This is the inner half of a motor controller's housing on a drone's arm; it carries the whole controller, about 0.3 kg, between two wings 56 mm apart. From the middle of its joint with the outer half, whose opening is 117.6 × 57.6 mm, the wings' M4 screws enter from both sides at x = -23, 6 mm below the joint, and the arm's round sleeve comes within 13 mm below it. A board with its underside 5.4 mm above the joint is clamped at x = -36 and 51, y = ±19 by screws driven from below into the outer half, a 24 mm wide connector enters at the end toward positive x, and 320,000 a year face vibration, pesticide and hosing.

The piece needs threads for its mounting screws, four columns and thin walls, so it is die-cast in A380, drilled, tapped and painted.

The tray is 116 × 55.6 mm, 0.2 mm clear of each wing. A 56 mm tray would fill the space between the wings with no play, but the paint on the tray and the wing takes about 0.1 mm a side, and castings vary. At 12 mm deep it leaves 1 mm to the sleeve. Its floor is 2 mm thick, and a 2 mm spigot enters the outer half with about 0.1 mm of play all round, to locate it and give sealant a path to fill.

Bosses inside the long walls give the M4 screws just over 6 mm of thread. Four hollow columns rise to the board's underside at 5.4 mm. Screws go up through them, so the same four clamp the board and close the housing; their heads sit deep in 6.2 mm wells. Left bare, all six screw holes would let liquid into the housing: the M4 holes break through their bosses, and the columns' holes open at the board. So the M4 screws go in with a thread locker that also seals, and the four heads are bedded in sealant. Whenever a controller is refitted to its arm, the M4 screws need fresh thread locker. Short ribs stiffen the two columns beside the connector. The connector's mouth is 24 mm wide and open through the floor as well as at the end, so the die forms it without a slide.

The part in CadQuery (millimetres):

```python
"""Controller lid. The joint is at z = 0, and its middle at x = -59."""

import math
import cadquery as cq

BOTH = (1, -1)
DRAFT = 1
WING_Z = (28, 31)
ESC_X = (-120, 2)
ESC_W = 62
LID_H = 12
LID_PLAY = 0.2  # to each wing, for the paint and the castings' spread
LID_WALL = 1.7
ESC_MOUNT_X = -82
ESC_SCREWS = [(x, y) for x in (-95, -8) for y in (-19, 19)]
ESC_BOARD_Z = 5.4
ESC_MOUTH = (-14, 12)


def tan(degrees):
    return math.tan(math.radians(degrees))


def pad(x0, x1, y0, y1, radius, z, height, draft):
    """A block with rounded corners that narrows from z; a negative height runs down."""
    return (
        cq.Workplane("XY", origin=((x0 + x1) / 2, (y0 + y1) / 2, z))
        .sketch()
        .rect(x1 - x0, y1 - y0)
        .vertices()
        .fillet(radius)
        .finalize()
        .extrude(height, taper=draft)
    )


def turned(profile):
    """A profile of (radius, z) turned about z."""
    return cq.Workplane("XZ").polyline(profile).close().revolve(360, (0, 0, 0), (0, 1, 0))


seat = ESC_BOARD_Z - 3
x0, x1 = ESC_X[0] + 3, ESC_X[1] - 3
half = WING_Z[0] - LID_PLAY

lid = pad(x0, x1, -half, half, 4, 0, -LID_H, DRAFT)
lid = lid.union(pad(ESC_X[0] + 2.3, ESC_X[1] - 2.3, 2.3 - ESC_W / 2, ESC_W / 2 - 2.3, 6 - 2.3, 0, 2, 3))  # the spigot
lid = lid.cut(
    pad(x0 + LID_WALL, x1 - LID_WALL, LID_WALL - half, half - LID_WALL, 4 - LID_WALL, 2, -LID_H, 2)
)

for y0, y1 in ((21.3, 27), (-27, -21.3)):
    lid = lid.union(pad(ESC_MOUNT_X - 5, ESC_MOUNT_X + 5, y0, y1, 1, 2 - LID_H, LID_H - 3, 2))

for x, y in ESC_SCREWS[2:]:
    rib = cq.Workplane("XY", origin=(x + 3.5, y, 2 - LID_H)).rect(5, 8.4).extrude(LID_H - 0.2, taper=2)
    lid = lid.union(rib)

post = turned(
    [
        (0, 2 - LID_H),
        (5.4, 2 - LID_H),
        (4.9, seat + 1.5),
        (3.4, seat + 1.5),
        (3.3, ESC_BOARD_Z),
        (0, ESC_BOARD_Z),
    ]
)
well = turned([(0, seat), (3.1, seat), (3.1 + (seat + LID_H) * tan(2), -LID_H), (0, -LID_H)])
for x, y in ESC_SCREWS:
    lid = lid.union(post.translate((x, y, 0))).cut(well.translate((x, y, 0)))

lid = lid.cut(
    pad(ESC_MOUTH[0], ESC_X[1] + 3, -ESC_MOUTH[1], ESC_MOUTH[1], 2, -LID_H, LID_H - 1, 2)
)  # the connector's mouth

# All six lead into the housing, so a sealing thread locker fills the M4 threads, and the heads in the wells are bedded in sealant
for s in BOTH:
    side = cq.Plane(origin=(ESC_MOUNT_X, s * WING_Z[0], -LID_H / 2), xDir=(1, 0, 0), normal=(0, -s, 0))
    lid = lid.cut(cq.Workplane(side).circle(4 / 2).extrude(7))
lid = lid.cut(cq.Workplane("XY", origin=(0, 0, -1)).pushPoints(ESC_SCREWS).circle(3.2 / 2).extrude(7))

result = lid
```
